Design the slow shaft of a cycloidal reducer. Heights are from its inner end, which faces the gear discs.
- Six hardened 10 x 40 mm pins on a 64 mm circle drive it. They stand out 24.5 mm.
- A 6002 bearing (32 x 9) on the motor shaft's tip enters from 0.4 to 9.4, and needs 2 mm more to slide. The 15 mm tip, with a 19 mm retaining ring, reaches 12.4.
- A 16011 (bore 55) sits from 21.5 to 32.5 and a 6306 (bore 30) from 51.5 to 70.5.
- A pressed 30 mm seal collar follows, up to 88.5.
- The customer's hub: 28 h6 from there to 123.5, key 8 x 7 x 32, M8 in the end.
- Loads: 70 N m, reversing; 2,400 N sideways at 106; 1,500 N inwards.
- The housing's bore is 90 mm.
- 3,000 a year.

The pins need a wide flange and the hub a slim end. Turned from 80 mm bar, about 70% would become chips, so I upset forge the blank, then turn, ream and grind it.

Bending peaks at the 6306: 2,400 × 45 mm = 108 N m, or 41 MPa on 30 mm. Peak torque adds 13 MPa of shear. Plain carbon steel would carry that; 42CrMo4 gives reserve for reversing shocks at the keyway.

The flange is 80 x 20 mm, with pin seats 15.5 deep and reamed to 9.97 for a press fit. A 62 mm step, 1.5 high, keeps the flange face off the 16011's outer ring. A 38 mm neck makes the shoulder for the 6306.

The inner bore is 32 mm and 11.4 deep, which leaves the tip bearing its 2 mm. A 26 mm relief behind it clears the motor shaft's tip and its retaining ring. The keyway is 4 mm deep and open at the end.

The part in FreeCAD (millimetres):

```python
"""Output shaft."""

import math

import FreeCAD as App
import Part
from FreeCAD import Vector

LEAD, SMALL_LEAD = 0.5, 0.3  # lead-in chamfers
PAPER_T = 0.3
PLUG_D = 9.73  # R 1/8 pipe thread
THREADS = {3: (0.5, 2.5), 4: (0.7, 3.3), 5: (0.8, 4.2), 8: (1.25, 6.8), PLUG_D: (0.907, 8.8)}  # pitch, tap drill
DRILL_POINT = 0.3  # of the diameter, at 118 degrees
B6002 = (15, 32, 9)
B6306 = (30, 72, 19)
B16011 = (55, 90, 11)
SEAT_GRIP = 0.01
DISC_T = 9
DISC_GAP = 3
DISC_FLOAT = 0.2
OUTPUT_PINS = 6
OUTPUT_CIRCLE = 64
OUTPUT_PIN_DEPTH = 15.5
CAM_L = DISC_T + DISC_FLOAT
ECCENTRIC_L = 2 * CAM_L + DISC_GAP
PLATE_L = 4
RING_L = 34
RING_RECESS = 3
RING_MID = (RING_RECESS + RING_L) / 2  # middle of the pair of gear discs, from the rear face of the ring housing round them
CASING_L = 74
MAIN_BEARING_Z = -24
BACK_BEARING_Z = -54
SHAFT_D, SHAFT_TIP, SHAFT_END_L = 28, 48, 35
KEY_W, KEY_H, KEY_L, KEYWAY_DEPTH, KEY_GRIP = 8, 7, 32, 4, 0.02
CARRIER_D, CARRIER_T, CARRIER_X, BACK_SHOULDER_D, MAIN_SHOULDER_D = 80, 20, -75.5, 62, 38
TIP_FLOAT = 2  # the tip bearing slides in its seat, and takes no thrust
TIP_RELIEF_D, TIP_RELIEF_L, SHAFT_TAP, PIN_SEAT_D, PIN_DRILL = 26, 14.5, 20, 9.97, 9.8


def polar(r, angle):
    return (r * math.cos(math.radians(angle)), r * math.sin(math.radians(angle)))


def circle_of(d, count, start=0):
    return [polar(d / 2, start + 360 * k / count) for k in range(count)]


def seat(bearing):
    return round(bearing[0] + SEAT_GRIP, 2)


OUTPUT_PIN_AT = circle_of(OUTPUT_CIRCLE, OUTPUT_PINS)
RING_X = -CASING_L - PAPER_T - RING_L
ECCENTRIC_X = RING_X + RING_MID - ECCENTRIC_L / 2
TIP_BEARING_X = ECCENTRIC_X + ECCENTRIC_L + PLATE_L


def half_section(points):
    """Face in the XZ plane from (diameter, z, edge): edge > 0 is a chamfer, edge < 0 a fillet of a square corner."""
    corners = [Vector(p[0] / 2, 0, p[1]) for p in points]
    edges, ends = [], []
    for i, (d, z, *edge) in enumerate(points):
        corner = corners[i]
        if not edge:
            ends.append((corner, corner))
            continue
        size = abs(edge[0])
        back = (corners[i - 1] - corner).normalize()
        ahead = (corners[(i + 1) % len(corners)] - corner).normalize()
        start, end = corner + back * size, corner + ahead * size
        ends.append((start, end))
        if edge[0] > 0:
            edges.append(Part.LineSegment(start, end).toShape())
        else:
            middle = corner + (back + ahead) * (size * (1 - math.sqrt(0.5)))
            edges.append(Part.Arc(start, middle, end).toShape())
    for i in range(len(ends)):
        edges.append(Part.LineSegment(ends[i - 1][1], ends[i][0]).toShape())
    return Part.Face(Part.Wire(Part.sortEdges(edges)[0]))


def turned(points):
    return half_section(points).revolve(Vector(0, 0, 0), Vector(0, 0, 1), 360)


def drill_depth(d, tapped):
    return tapped + 2 * THREADS[d][0]


def tapped_hole(d, depth):
    core, deep = THREADS[d][1], drill_depth(d, depth)
    return turned([(0, 1), (d, 1), (d, -depth), (core, -depth), (core, -deep), (0, -deep - DRILL_POINT * core)])


OUTPUT_L = SHAFT_TIP - CARRIER_X
BACK_SEAT = (BACK_BEARING_Z - CARRIER_X, BACK_BEARING_Z - CARRIER_X + B16011[2] + 1)
MAIN_SEAT = (MAIN_BEARING_Z - CARRIER_X, OUTPUT_L - SHAFT_END_L)
TIP_SEAT_L = TIP_BEARING_X + B6002[2] + TIP_FLOAT - CARRIER_X
OUTPUT_OUTSIDE = [(CARRIER_D, 0, LEAD), (CARRIER_D, CARRIER_T, LEAD), (BACK_SHOULDER_D, CARRIER_T), (BACK_SHOULDER_D, BACK_SEAT[0]), (seat(B16011), BACK_SEAT[0], -0.4), (seat(B16011), BACK_SEAT[1], 1),
                  (MAIN_SHOULDER_D, BACK_SEAT[1], -4), (MAIN_SHOULDER_D, MAIN_SEAT[0], LEAD), (seat(B6306), MAIN_SEAT[0], -0.8), (seat(B6306), MAIN_SEAT[1]), (SHAFT_D, MAIN_SEAT[1] + 0.6), (SHAFT_D, OUTPUT_L, 1)]
OUTPUT_INSIDE = [(TIP_RELIEF_D, TIP_RELIEF_L), (TIP_RELIEF_D, TIP_SEAT_L), (B6002[1], TIP_SEAT_L), (B6002[1], 0, LEAD)]

shaft = turned([*OUTPUT_OUTSIDE, (0, OUTPUT_L), (0, TIP_RELIEF_L), *OUTPUT_INSIDE])
shaft = shaft.cut(tapped_hole(8, SHAFT_TAP).translated(Vector(0, 0, OUTPUT_L)))

pin_hole = turned([(0, 0), (PIN_SEAT_D + 2 * SMALL_LEAD, 0), (PIN_SEAT_D, SMALL_LEAD), (PIN_SEAT_D, OUTPUT_PIN_DEPTH), (PIN_DRILL, OUTPUT_PIN_DEPTH),
                   (PIN_DRILL, OUTPUT_PIN_DEPTH + 0.6), (0, OUTPUT_PIN_DEPTH + 0.6)])
for x, y in OUTPUT_PIN_AT:
    shaft = shaft.cut(pin_hole.translated(Vector(x, y, 0)))

# keyway, open at the end of the shaft
key_r = (KEY_W - KEY_GRIP) / 2
key_y = SHAFT_D / 2 - KEYWAY_DEPTH
key_z = OUTPUT_L - KEY_L
left, right = Vector(-key_r, key_y, key_z), Vector(key_r, key_y, key_z)
round_end = Part.Arc(left, Vector(0, key_y, key_z - key_r), right).toShape()
sides = Part.makePolygon([right, Vector(key_r, key_y, OUTPUT_L + 1), Vector(-key_r, key_y, OUTPUT_L + 1), left])
keyway = Part.Face(Part.Wire([round_end, *sides.Edges])).extrude(Vector(0, KEY_H, 0))
shaft = shaft.cut(keyway)

result = shaft
Part.show(result)
```
